- One sheet of one stator tooth in a 200 W servo motor. Twelve teeth make the ring; 56 sheets make a tooth 28 mm long. That is 13.4 million sheets a year.
- Datum: the motor's axis, with the tooth along x. Each tooth has 30°.
- Outside: the finished ring is shrunk into a 52 mm bore, with 0.08 mm interference.
- Inside: a rotor of 28 mm turns with 0.4 mm air gap.
- Each tooth is wound by itself, before the ring is closed, with 100 turns of wire 0.4 mm over enamel, on 0.2 mm insulation.
- An end insulator locates with a 1.4 mm peg at x = 23.7 mm.
- Flux: at most 0.14 mWb through a tooth, half of it on to each neighbour, at up to 417 Hz.
- Wound teeth must line up with each other and be joined for good.

At this quantity only a progressive die makes sense, and it can stack the teeth as well. Two half-sheared pegs, 1.2 mm across and 0.25 mm high, press into the next sheet with 0.02 mm of grip. Pegs on every sheet would also lock each tooth to the next. So at every 56th stroke the die punches two 1.2 mm holes right through, in place of pegs and pits; that sheet ends the tooth on the side to which the pegs point. The program builds it as `last_sheet`, and the other 55 as `result`.

The sheet is 0.5 mm M400-50A, with the tooth along the rolling direction. The tooth is 3.8 mm wide: 0.14 mWb over 3.8 × 28 mm is 1.3 T. At the joints, 2.1 mm of yoke carries half the flux at 1.2 T. That leaves a half-slot of about 23 mm² for wire and insulation.

The tip is 6 mm wide, which closes the slot to about 1.5 mm. The winder never has to pass that gap, as each tooth is wound alone.

A round rib of 0.45 mm radius on one flank and a matching groove on the other line the teeth up. Small grooves outside the joints take a laser seam below the 52.08 mm surface. The 1.5 mm pilot hole also takes the insulator's peg.

The part in OpenSCAD (millimetres):

```openscad
// Stator lamination. One sheet of one tooth; the motor's axis is the origin.

$fn = 96;

SLOTS = 12;
HALF_SLOT = 180 / SLOTS;
STATOR_D = 52;
STATOR_SHRINK = 0.08;  // the housing goes over it at 180 C
STATOR_BORE = 28.8;
SHEET = 0.5;
TOOTH_W = 3.8;
YOKE_X = 22.6;
TIP_X = 15.4;
TIP_W = 6;
BACK_GROOVE_R = 2.5;  // clocks the stator in its fixture
BACK_GROOVE = 0.6;
DOVE_R = 0.45;  // the rib and groove that line the segments up
DOVE_AT = 24.4;
SEAM_R = 0.5;  // the wound segments are laser-welded in this groove, 0.3 deep with 3 J/mm, which warms the slot's floor by about 55 K
LOCK_D = 1.2;  // half-sheared pegs, 0.02 tight in the next sheet's pits, by which the die stacks the sheets
LOCK_H = 0.25;
LOCK_XS = [17.5, 20.5];
PEG_X = 23.7;
PEG_HOLE = 1.5;
eps = 0.01;

function polar(radius, degrees) = radius * [cos(degrees), sin(degrees)];

module stator_sheet_outline() {
    side = [
        [TIP_X - 2, TIP_W / 2],
        [TIP_X, TIP_W / 2],
        [TIP_X, TOOTH_W / 2],
        [YOKE_X, TOOTH_W / 2],
        [YOKE_X, YOKE_X * tan(HALF_SLOT)],
        polar(STATOR_D / 2 + 2, HALF_SLOT)
    ];
    difference() {
        union() {
            difference() {
                intersection() {
                    polygon(concat(
                        [for (p = side) [p[0], -p[1]]],
                        [for (i = [len(side) - 1 : -1 : 0]) side[i]]
                    ));
                    circle(d = STATOR_D + STATOR_SHRINK, $fn = 360);
                }
                translate([STATOR_D / 2 + BACK_GROOVE_R - BACK_GROOVE, 0])
                    circle(BACK_GROOVE_R);
                circle(d = STATOR_BORE, $fn = 360);
            }
            translate(polar(DOVE_AT, HALF_SLOT))
                circle(DOVE_R);
        }
        translate(polar(DOVE_AT, -HALF_SLOT))
            circle(DOVE_R + 0.02);
        for (s = [1, -1])
            translate(polar(STATOR_D / 2, s * HALF_SLOT))
                circle(SEAM_R);
    }
}

// last: the sheet that ends a tooth; its holes take the pegs of the sheet before, and it has none to lock it to the next tooth.
module stator_lamination(last = false) {
    difference() {
        union() {
            linear_extrude(SHEET)
                stator_sheet_outline();
            if (!last)
                for (x = LOCK_XS)
                    translate([x, 0, SHEET - eps])
                        cylinder(r = LOCK_D / 2 + 0.01, h = LOCK_H + eps);
        }
        translate([PEG_X, 0, -eps])
            cylinder(d = PEG_HOLE, h = SHEET + 2 * eps);
        for (x = LOCK_XS)
            translate([x, 0, -eps])
                cylinder(d = LOCK_D, h = last ? SHEET + 2 * eps : LOCK_H + eps);
    }
}

stator_lamination();  // 55 of a tooth's 56 sheets
```
